A rubber shaft seal for a 90 mm shaft, 12 mm wide, keeps dirt out of a robot's roll joint, but the hub that turns inside it is soft aluminium. This part gives the seal's lip something lasting to run on. The hub's journal is 84.08 mm in diameter and 17 mm long, from the reducer's face (the datum) to the hub's shoulder; the seal lies between 2 and 14 mm. The hub turns to and fro at up to 360 degrees/s in workshop dust. Each arm has one, at 300 arms a year.

Dust under the lip would soon cut a groove in aluminium, so the track has to be hard. I turn a ring from 16MnCr5 tube and case-harden it to 60 HRC, 0.5 mm deep. With a 3 mm wall, a tough core of 2 mm remains between the two cases.

The bore is ground to 84 mm and pressed on the 84.08 mm journal. The stretch is at most 0.08/84, or about 200 MPa, which the steel carries easily. The outside is plunge-ground to 90 mm, because a feed spiral would pump dirt or grease past the lip as the hub turns. The ring runs from 1 to 17 mm, so it rests on the shoulder, clears the reducer and covers the whole seal. Chamfers of 0.8 mm help the lip over its edge.

The part in FreeCAD (millimetres):

```python
"""Seal sleeve."""

import FreeCAD as App
import Part
from FreeCAD import Vector

# z = 0 is the flange's face on the input side; the output looks along +z.
J4_UNIT = {
    "flange": (147, 11),  # diameter, thickness
    "output": (97, 25),  # diameter, top
}  # hollow strain wave 32; its rim is painted with the arm
J4_SEAT_X = -160
COLLAR_L = 28
HUB_GAP = 3
HUB_T = 25
COLLAR_X = J4_SEAT_X - J4_UNIT["flange"][1]
J4_OUTPUT_X = J4_SEAT_X - J4_UNIT["output"][1]
J4_HUB_L = J4_OUTPUT_X - (COLLAR_X - COLLAR_L - HUB_GAP - HUB_T)
J4_SEAL = (90, 110, 12)
SEAL_SLEEVE = (J4_SEAL[0], 84, 1, J4_HUB_L - HUB_T, 0.8)  # the lip's hardened and ground track


def revolved(points):
    """The (radius, height) outline turned about the z axis."""
    corners = [Vector(r, 0, z) for r, z in points]
    face = Part.Face(Part.makePolygon(corners + corners[:1]))
    return face.revolve(Vector(0, 0, 0), Vector(0, 0, 1), 360)


def turned(piece):
    """A sleeve along z: (outer diameter, inner diameter, from, to, edge), with chamfered edges."""
    outside, inside, low, high, edge = piece
    ro, ri = outside / 2, inside / 2
    return revolved([
        (ro - edge, low),
        (ro, low + edge),
        (ro, high - edge),
        (ro - edge, high),
        (ri + edge, high),
        (ri, high - edge),
        (ri, low + edge),
        (ri + edge, low),
    ])


sleeve = turned(SEAL_SLEEVE)

result = sleeve
Part.show(result)
```
